- Bridges a recess in the side wall of a vibrating box, so that a motor seat finds support there.
- The recess runs along the whole wall. It is 23 mm deep and 125 mm high, with level shelves above and below. The wall is 3 mm steel sheet, and its bends round the recess's outer edges to a radius of 6 mm.
- The seat's frame measures 210 x 165 mm, is tilted 40 degrees, and so spans 267 mm along the wall. It must lie flat across the recess and on the wall above and below it.
- A cross tube of 42.4 mm diameter passes through at mid-height of the recess, 8 mm nearer the discharge end than the seat's middle.
- The motor pulls with 2,000 N, reversing at 24 Hz, 97 mm outside the wall. The cross tube takes most of the bending.
- Water that gets into the recess must be able to run out.
- The same part goes on both side walls: 120 a year.

Without support in the recess, the seat's frame would hang free across a 125 mm gap. This part fills the gap with a shallow channel of 3 mm S235, laser cut with both ends folded in.

Its face lies 23 mm out from the bottom of the recess, level with the wall above and below, so the seat's frame rests on one plane. It is 125 mm high, so its folded ends meet both shelves. The face itself ends at the shelves' rounded outer edges, with a gap of 0.8 mm at its back that widens to 6 mm at its front. The weld to the wall fills this groove, and is ground flush where the seat's frame crosses it. At 290 mm long it reaches more than 11 mm past the tilted seat at each end.

The folded ends stiffen the face. They stop 3 mm short of the recess's back wall and leave a slot through which the hollow drains.

A 42.8 mm hole lets the cross tube through with 0.4 mm of play and is welded to it, which ties the face to the member that carries the motor. The hole lies at mid-height and 8 mm off the middle lengthwise. The part can therefore be turned over for the opposite wall, with the hole still in the right place.

The model, in build123d:

```python
"""Doubler. A shallow channel that bridges the waist behind a motor seat. Its ends stop short of the wall, so that the hollow drains."""

import math
from build123d import *

def sin(degrees):
    return math.sin(math.radians(degrees))


def cos(degrees):
    return math.cos(math.radians(degrees))


def tan(degrees):
    return math.tan(math.radians(degrees))


SHEET, BEND = 3, 3  # sheet of the box, and its inner bend radius
BOX_X = 268
WAIST_X, WAIST_LOW, WAIST_TOP = 245, 325, 450  # the inward fold that carries the deck
TUBE_HOLE_D = 42.8
TUBE_Z = (WAIST_LOW + WAIST_TOP) / 2
MOTOR_Z = 378
MOTOR_TILT = 40
DOUBLER_LENGTH = 290
TUBE_RISE = (TUBE_Z - MOTOR_Z) / cos(MOTOR_TILT)


def outline(plane, corners):
    """A face on the plane through corners (u, v), or (u, v, radius) where they are rounded."""
    points = [Vector(c[0], c[1]) for c in corners]
    turns = []
    for k, (here, corner) in enumerate(zip(points, corners)):
        if len(corner) == 2:
            turns.append([here])
            continue
        back, on = ((points[j % len(points)] - here).normalized() for j in (k - 1, k + 1))
        half, radius = back.get_angle(on) / 2, corner[2]
        crown = here + (back + on).normalized() * (radius / sin(half) - radius)
        turns.append([here + back * (radius / tan(half)), crown, here + on * (radius / tan(half))])
    rim = []
    for turn, following in zip(turns, turns[1:] + turns[:1]):
        if len(turn) == 3:
            rim.append(Edge.make_three_point_arc(*turn))
        rim.append(Edge.make_line(turn[-1], following[0]))
    shape = Face(Wire(rim))
    return plane * (shape if shape.normal_at().Z > 0 else -shape)


def folded(path, thick=SHEET, radius=BEND):
    """The corners of a folded sheet's section. The path follows one face, with the metal on its left."""
    points = [Vector(*p) for p in path]
    lefts = [Vector(a.Y - b.Y, b.X - a.X).normalized() for a, b in zip(points, points[1:])]
    this, other = [], []
    for p, before, after in zip(points, lefts[:1] + lefts, lefts + lefts[-1:]):
        q, turn = p + (before + after) * (thick / (1 + before.dot(after))), before.cross(after).Z
        bent = abs(turn) > 1e-9
        this.append((p.X, p.Y, radius + thick * (turn > 0)) if bent else (p.X, p.Y))
        other.append((q.X, q.Y, radius + thick * (turn < 0)) if bent else (q.X, q.Y))
    return this + other[::-1]


def at_x(x):
    return Plane.YZ.offset(x)


half, depth = DOUBLER_LENGTH / 2, BOX_X - WAIST_X
with BuildPart() as doubler:
    extrude(outline(Plane.XY, folded([(BEND, -half), (depth, -half), (depth, half), (BEND, half)])), (WAIST_TOP - WAIST_LOW) / 2, both=True)
    with Locations(at_x(depth)), Locations((-TUBE_RISE * sin(MOTOR_TILT), 0)):
        Hole(TUBE_HOLE_D / 2)

result = doubler.part
```
